A lamp's head tilts on a toothed joint made of two facing halves. This half carries the head. Datum: pivot centre on the parting plane.

- An M10x1 tube enters the stem 8 mm deep, ending 19 mm from the pivot.
- Mate: a 28 mm ball half with radial teeth, 6 degree pitch, 0.4 mm high across the plane, 45 degree flanks, radii 11.5 to 13.3 mm. Its grooves lie at multiples of 6 degrees from its stem.
- Seen on the mate's face, this stem clicks from 70.5 to 178.5 degrees clockwise of the mate's. Travel must end half a degree beyond, against a round-ended slot in the mate: radius 6.9, width 4.6, depth 4.25 mm, centre line 61.7 to 172.3 degrees anticlockwise.
- Pivot shank 5.95 mm; its 9 mm collar starts 8.1 mm out, with a turned radius inside 7 mm diameter. The halves part 0.6 mm.
- A 16.5 mm washer seats 7.5 mm out and presses with 360 N.
- A 4.4 mm flex passes between the stems, on the clockwise side.
- Holds 0.25 N m. Visible, 600 a year.

Brass C360 suits this piece: it cuts cleanly, polishes well and needs no plating on the teeth. The blank is turned from bar as a 28 mm ball with a beaded stem, then milled to half a ball.

The flex decides the inside. A 6.5 mm hole slants down from the stem into a chamber 7.5 mm wide, which curves 179 degrees round the pivot, so the flex has room at every angle. The chamber is 5.8 mm deep and leaves 1.7 mm under the washer's flat. Its lower edges are rounded to 2 mm to spare the sheath.

The stop is a lug 4.2 mm wide that covers only 5 degrees of centre line, because the slot's 114 degrees of lug travel must leave 109. It ends 0.5 mm short of the slot's floor, so the teeth close first.

No teeth stand where the flex crosses. The 6 mm pivot bore is countersunk to 7 mm, so the collar's radius doesn't use up the 0.6 mm.

The part in FreeCAD (millimetres):

```python
"""Head half."""

import math

import FreeCAD as App
import Part
from FreeCAD import Vector

TUBE_D = 10
TUBE_PITCH = 1
TUBE_TAP = 9.5
BALL_R, BALL_FLAT = 14, 7.5
STEM_R, STEM_L, STEM_BLEND, BEAD_R, BEAD_AT = 14.5 / 2, 27, 4, 8, 21.5
QUIRK_AT, QUIRK_W, QUIRK_D = 23.5, 0.8, 13.7  # a fine groove parts the bead from the stem's end ring
RELIEF_R = BALL_R + 1.5  # each stem clears the other half's ball
TOOTH_PITCH, TOOTH_H, TOOTH_IN, TOOTH_OUT = 6, 0.4, 11.5, 13.3  # radial teeth with 45 degree flanks
TOOTH_FROM, TOOTH_CLEAR = 23, 12  # degrees of smooth lip beside a half's own wireway, and beside the other's
GROOVE_ROOT = [Vector(r, 0, -r * math.tan(math.radians(TOOTH_PITCH / 4))) for r in (TOOTH_IN - 0.1, TOOTH_OUT + 0.1)]
FACE_Z = -TOOTH_H / 2  # the smooth lip, on which the other half's idle teeth rest
STEM_BORE = 12.2  # runs out past the relief and leaves no lip
RAMP_D, RAMP_L = 6.5, 15  # a slanted hole leads the flex under the other half's lip
CHAMBER_R = 7.75
CHAMBER_W = 7.5
CHAMBER_DEPTH = 5.8
CHAMBER_ROUND = 2
THROAT_AT = 12
STOP_R, STOP_W, STOP_TOP = 6.9, 4.2, 3.75  # stop lug
SLOT_FROM = 60
SLOT_TO = 174
PIVOT_BORE = 6
PIVOT_MOUTH = 7  # the pivot's bore is countersunk to clear the turned radius under the collar
HEAD_OPEN = 100.5
HEAD_STOPS = (70, 179)

ORIGIN = Vector(0, 0, 0)
X, Y, Z = Vector(1, 0, 0), Vector(0, 1, 0), Vector(0, 0, 1)


def drill_point(d):
    return d / 2 / math.tan(math.radians(59))


def drilled(d, depth, thread_d=0, thread_depth=0):
    """The room of a blind hole along +z, with its drill point and its thread."""
    hole = Part.makeCylinder(d / 2, depth).fuse(
        Part.makeCone(d / 2, 0, drill_point(d), Vector(0, 0, depth))
    )
    if thread_d:
        hole = hole.fuse(Part.makeCylinder(thread_d / 2, thread_depth))
    return hole


def short_arc(start, centre, end):
    """The short way round centre from start to end."""
    a, b = start - centre, end - centre
    return Part.Arc(start, centre + (a + b).normalize() * a.Length, end)


def ball_blank():
    """The turned ball, with one beaded stem along +x."""
    blend_y = STEM_R + STEM_BLEND
    blend_x = math.sqrt((BALL_R + STEM_BLEND) ** 2 - blend_y**2)
    on_ball = BALL_R / (BALL_R + STEM_BLEND)
    bead_half = math.sqrt(2.5**2 - (STEM_R - (BEAD_R - 2.5)) ** 2)

    pole = Vector(-BALL_R, 0, 0)
    blend_centre = Vector(blend_x, 0, blend_y)
    blend_start = blend_centre * on_ball
    blend_end = Vector(blend_x, 0, STEM_R)
    bead_start = Vector(BEAD_AT - bead_half, 0, STEM_R)
    bead_end = Vector(BEAD_AT + bead_half, 0, STEM_R)
    round_start = Vector(STEM_L - 0.5, 0, STEM_R)
    round_centre = Vector(STEM_L - 0.5, 0, STEM_R - 0.5)
    round_end = Vector(STEM_L, 0, STEM_R - 0.5)
    stem_end = Vector(STEM_L, 0, 0)
    outline = [
        Part.Arc(pole, Vector(0, 0, BALL_R), blend_start),
        short_arc(blend_start, blend_centre, blend_end),
        Part.LineSegment(blend_end, bead_start),
        Part.Arc(bead_start, Vector(BEAD_AT, 0, BEAD_R), bead_end),
        Part.LineSegment(bead_end, round_start),
        short_arc(round_start, round_centre, round_end),
        Part.LineSegment(round_end, stem_end),
        Part.LineSegment(stem_end, pole),
    ]
    return Part.Face(Part.Wire([g.toShape() for g in outline])).revolve(ORIGIN, X, 360)


def polar(r, angle, z=0):
    return Vector(r * math.cos(math.radians(angle)), r * math.sin(math.radians(angle)), z)


def arc_slot(z, radius, width, start, end):
    inner, outer, middle = radius - width / 2, radius + width / 2, (start + end) / 2
    start_tip = polar(radius, start, z) + polar(width / 2, start - 90)
    end_tip = polar(radius, end, z) + polar(width / 2, end + 90)
    outline = [
        Part.Arc(polar(inner, start, z), polar(inner, middle, z), polar(inner, end, z)),
        Part.Arc(polar(inner, end, z), end_tip, polar(outer, end, z)),
        Part.Arc(polar(outer, end, z), polar(outer, middle, z), polar(outer, start, z)),
        Part.Arc(polar(outer, start, z), start_tip, polar(inner, start, z)),
    ]
    return Part.Face(Part.Wire([g.toShape() for g in outline]))


def chamber(arc):
    """The flex's room, from the stem's throat round the pivot, with no corner."""
    throat = Part.makeCylinder(RAMP_D / 2, 2 * CHAMBER_DEPTH, Vector(THROAT_AT, 0, CHAMBER_DEPTH), -Z)
    room = arc_slot(-CHAMBER_DEPTH, CHAMBER_R, CHAMBER_W, -arc, 0).extrude(Z * (2 * CHAMBER_DEPTH))
    room = room.fuse(throat).removeSplitter()
    corners = [
        e
        for e in room.Edges
        if e.BoundBox.ZLength > CHAMBER_DEPTH
        and e.CenterOfMass.x > CHAMBER_R
        and abs(e.CenterOfMass.y) > 1
    ]
    room = room.makeFillet(CHAMBER_ROUND, corners)
    floor = min(room.Faces, key=lambda f: f.CenterOfMass.z)
    return room.makeFillet(CHAMBER_ROUND, floor.Edges)


def groove_rows(stops, opening):
    """The grooves' angles on each side of the stem. No tooth passes over the flex."""
    angles = [a + (TOOTH_PITCH / 2 - opening) % TOOTH_PITCH for a in range(-180, 360, TOOTH_PITCH)]
    spans = (TOOTH_CLEAR - stops[0], -TOOTH_FROM), (TOOTH_FROM, 360 - TOOTH_CLEAR - stops[1])
    return [[a for a in angles if start <= a <= end] for start, end in spans]


def v_groove():
    depth = TOOTH_H / 2 - GROOVE_ROOT[1].z
    root = GROOVE_ROOT[0]
    along = GROOVE_ROOT[1] - root
    up = along.cross(Y).normalize()
    outline = [root, root + (up + Y) * depth, root + (up - Y) * depth, root]
    return Part.Face(Part.makePolygon(outline)).extrude(along)


def knuckle_half(rows, chamber_arc):
    """Half a ball under z = 0, with a whole stem, a toothed lip and the wireway."""
    quirk_at = Vector(QUIRK_AT, 0, 0)
    quirk = Part.makeCylinder(BEAD_R, QUIRK_W, quirk_at, X).cut(
        Part.makeCylinder(QUIRK_D / 2, QUIRK_W, quirk_at, X)
    )
    relief = Part.makeCylinder(RELIEF_R, 2 * BALL_R, Vector(0, 0, FACE_Z + 2 * BALL_R), -Z)
    half = ball_blank().cut(quirk).cut(relief)

    groove = v_groove()
    lip = Vector(0, 0, FACE_Z)
    for row in rows:
        sector = Part.makeCylinder(TOOTH_OUT, TOOTH_H, lip, Z, row[-1] - row[0])
        teeth = sector.rotated(ORIGIN, Z, row[0]).cut(Part.makeCylinder(TOOTH_IN, TOOTH_H, lip))
        half = half.fuse(teeth)
        half = half.cut([groove.rotated(ORIGIN, Z, angle) for angle in row])

    bore = (
        drilled(TUBE_D - TUBE_PITCH, STEM_BORE, TUBE_D, TUBE_TAP)
        .rotated(ORIGIN, Y, -90)
        .translated(Vector(STEM_L, 0, 0))
    )
    ramp = (
        drilled(RAMP_D, RAMP_L)
        .rotated(ORIGIN, Y, -105)
        .translated(Vector(STEM_L, 0, 1.1))
    )
    return half.cut(bore).cut(ramp).cut(chamber(chamber_arc))


def lug_arc(stops):
    """Where a lug starts and ends, so that it meets the ends of the mate's slot at these openings."""
    return 360 - SLOT_TO - stops[0], 360 - SLOT_FROM - stops[1]


stops = HEAD_STOPS
opening = HEAD_OPEN

base = Vector(0, 0, -BALL_FLAT)
flat = Part.makeCylinder(BALL_R, BALL_R, base, -Z)
lug = arc_slot(FACE_Z, STOP_R, STOP_W, *lug_arc(stops)).extrude(Z * (STOP_TOP - FACE_Z))
pivot = Part.makeCylinder(PIVOT_BORE / 2, BALL_FLAT, base).fuse(
    Part.makeCone(PIVOT_MOUTH / 2, 0, PIVOT_MOUTH / 2, base)
)

result = (
    knuckle_half(groove_rows(stops, opening), stops[1])
    .cut(flat)
    .cut(pivot)
    .fuse(lug)
    .removeSplitter()
)
Part.show(result)
```
